Two of these uprights, 400 a year, stand at the rear corners of a column whose canopy holds cameras over a work table. Each fills the 1,083.7 mm between a steel foot plate and the underside of a canopy arm 40 mm wide, in a space 98 mm wide between the column's side wall and its window, and the canopy's overhang pulls up on it with about 1 kN. Back panels lie flat on its rear face, with M4 screws 35, 255, 325, 685 and 1,045 mm above the foot plate, and on the left-hand post a wiring duct hangs on the inner face from M4 screws 165 and 765 mm up; the cameras must not sway when the machine's axes brake.

Sway matters more than strength here. The pull of 1 kN on the 528 mm² of steel beside a hole is under 2 MPa.

The post is S235 tube, 40 x 60 x 3 mm. The 40 mm side matches the arm above, so the weld runs along flush faces, and the 60 mm side lies front to back, the way the overhanging canopy would nod. It is sawn square to 1,083.7 mm and welded at both ends.

The wall is too thin for lasting M4 threads, so the post has 6 mm holes for rivet nuts: five in the rear face and two in one side. Each is countersunk by 0.4 mm, so that the nuts lie flush and the panels flat.

Left and right posts are the same piece. On the right one, the duct's two holes face the column's wall and stay empty, which costs less than keeping two versions apart.

CAD program (CadQuery, mm):

```python
"""Rear post."""

import cadquery as cq

SKIN = 1.52
PLATE = 4.76
TUBE_WALL = 3
TUBE_R = 5
POST_W, POST_D = 40, 60  # column tube
LEAD_IN = 0.4
RIVET_NUT_D = 6
DESK_Z = 670
HEIGHT = 1820
ROOF_Z = HEIGHT - SKIN
POST_Z = DESK_Z + PLATE
POST_L = ROOF_Z - POST_D - POST_Z
LOWER_BACK_Z, UPPER_BACK_Z = (710, 930), (1000, 1360, 1720)  # screws
DUCT_Z = 740
DUCT_HOLES = (100, 700)


def rounded_bar(width, height, length, radius):
    return (
        cq.Workplane("XY")
        .box(width, height, length, centered=(True, True, False))
        .edges("|Z")
        .fillet(radius)
    )


def tube(width, height, length):
    bore = rounded_bar(width - 2 * TUBE_WALL, height - 2 * TUBE_WALL, length, TUBE_R - TUBE_WALL)
    return rounded_bar(width, height, length, TUBE_R).cut(bore)


def rivet_nut_holes(body, plane, points, face):
    """From a tube's middle out through the face, countersunk for the head."""
    return (
        body.copyWorkplane(cq.Workplane(plane).workplane(offset=face))
        .pushPoints(points)
        .cskHole(RIVET_NUT_D, RIVET_NUT_D + 2 * LEAD_IN, 90, depth=face)
    )


post = tube(POST_W, POST_D, POST_L)
post = rivet_nut_holes(post, "ZX", [(z - POST_Z, 0) for z in LOWER_BACK_Z + UPPER_BACK_Z], POST_D / 2)
post = rivet_nut_holes(post, "YZ", [(0, DUCT_Z + z - POST_Z) for z in DUCT_HOLES], POST_W / 2)

result = post
```
